In a floor robot an actuator lifts the brush deck by a 2 mm steel rope. The rope leaves the actuator level and must turn 90 degrees downward; this part guides it.

1. It runs on an 8 mm shoulder pin standing square on a steel plate. There are 16.2 mm between plate and pin head.
2. The rope's plane is 10 mm from the plate. Both straight runs pass 15 mm from the pin's axis.
3. A fixed keeper pin comes within 17.7 mm of the axis.
4. The rope pulls with 500 N, and 750 N if the deck jams. It moves about 45 mm at 12 mm/s.
5. No lubrication; dusty indoor air.
6. 400 a year.

With 750 N in both runs the pin sees 750 × √2 = 1,060 N. Spread over 8 × 16 mm that is 8.3 MPa, which acetal stands at this slow, short movement, and it runs dry. So the wheel needs no separate bush. It is turned from rod in one set-up.

The groove's floor has a radius of 13.8 mm, which puts the rope's centre within 0.2 mm of the required 15 mm. It is 3.15 mm wide for the 2 mm rope. The rims reach 17 mm: only 0.7 mm remains to the keeper pin, too little for a slack rope to climb out.

Overall length is 16 mm, leaving 0.2 mm of end play. A 16 mm boss, 4 mm long, stands the wheel off the plate, and the bore is 8.2 mm.

CAD program (CadQuery, mm):

```python
"""Rope sheave."""

import cadquery as cq

PIVOT_D = 8
SHEAVE_R = 15

SHEAVE_OUTSIDE = [(8, 0), (8, 4), (SHEAVE_R + 2, 4), (SHEAVE_R + 2, 16)]
SHEAVE_BORE = PIVOT_D + 0.2
ROPE_GROOVE = (8.3, 3.15, SHEAVE_R - 1.2)     # groove: z, width, floor radius


def bored(outside, d):
    """Revolves an outline round a through hole."""
    return (
        cq.Workplane("XZ")
        .polyline([(d / 2, outside[0][1]), *outside, (d / 2, outside[-1][1])])
        .close()
        .revolve(360, (0, 0, 0), (0, 1, 0))
    )


z, width, floor = ROPE_GROOVE
groove = cq.Workplane("XY").workplane(offset=z).circle(2 * floor).circle(floor).extrude(width)
sheave = bored(SHEAVE_OUTSIDE, SHEAVE_BORE).cut(groove)

result = sheave
```
